- Finger grip for a small adjusting needle on an air cylinder, set by hand during commissioning.
- Datum: the shoulder on the needle's stem, where its M2.5 thread ends, 2.38 to 2.48 mm across the crests. A knurled pin, 1.84 mm in diameter, stands 4.6 mm out from it, and the knob must stay on without a screw.
- A 6 mm hexagon lock nut sits just below. A ring spanner has to reach it over the knob.
- The only resistance to turning is the thread and one small O-ring.
- Used in a cleanroom: no loose burrs or flaking surface.
- Quantity: 1,600 a year.

The spanner decides the diameter. At 5.8 mm the knob passes through a 6 mm ring, so the lock nut can be tightened with the knob in place. The height of 4.6 mm uses the whole pin and gives fingertips something to hold.

Drawn brass rod with a straight knurl already on it needs only facing, drilling, reaming and parting in one chucking. The 28 grooves are 0.15 mm deep, enough for a light torque. Tumbling takes off the burrs and nickel plating closes the surface.

The 1.8 mm bore runs right through and grips the 1.84 mm pin with 0.04 mm of interference. A drill alone can cut 0.04 mm oversize and lose that grip, so the bore is drilled 1.7 mm and reamed to 1.8 H8, which leaves at least 0.026 mm. A small countersink at the lower end starts the pin straight. The shoulder decides its width: the thread's crests measure 2.38 to 2.48 mm, so with a mouth 2.4 mm across at most a 0.04 mm wide ring would rest on the shoulder. The mouth is therefore 2 mm, which leaves about 0.2 mm. Both outer rims are chamfered 0.3 mm.

The model, in build123d:

```python
"""Needle knob."""

from build123d import *

EDGE = 0.3
KNOB_D = 5.8
KNOB_H = 4.6
KNURL_COUNT = 28
KNURL_DEPTH = 0.15
KNOB_BORE = 1.8
KNOB_MOUTH_D = 2  # wider than the pin, yet leaves a seat on the stem's shoulder
ON_END = (Align.CENTER, Align.CENTER, Align.MIN)


def knurl_section(diameter, count, depth, z):
    with BuildSketch(Plane.XY.offset(z)) as grooves:
        with PolarLocations(diameter / 2, count):
            Polygon((-depth, 0), (depth, -2 * depth), (depth, 2 * depth), align=None)
    return grooves.sketch


with BuildPart() as knob:
    Cylinder(KNOB_D / 2, KNOB_H, align=ON_END)
    chamfer(knob.edges().filter_by(GeomType.CIRCLE), EDGE)
    extrude(knurl_section(KNOB_D, KNURL_COUNT, KNURL_DEPTH, 0), KNOB_H, mode=Mode.SUBTRACT)
    with Locations(Rot(180, 0, 0)):
        CounterSinkHole(KNOB_BORE / 2, KNOB_MOUTH_D / 2, counter_sink_angle=90)

result = knob.part
```
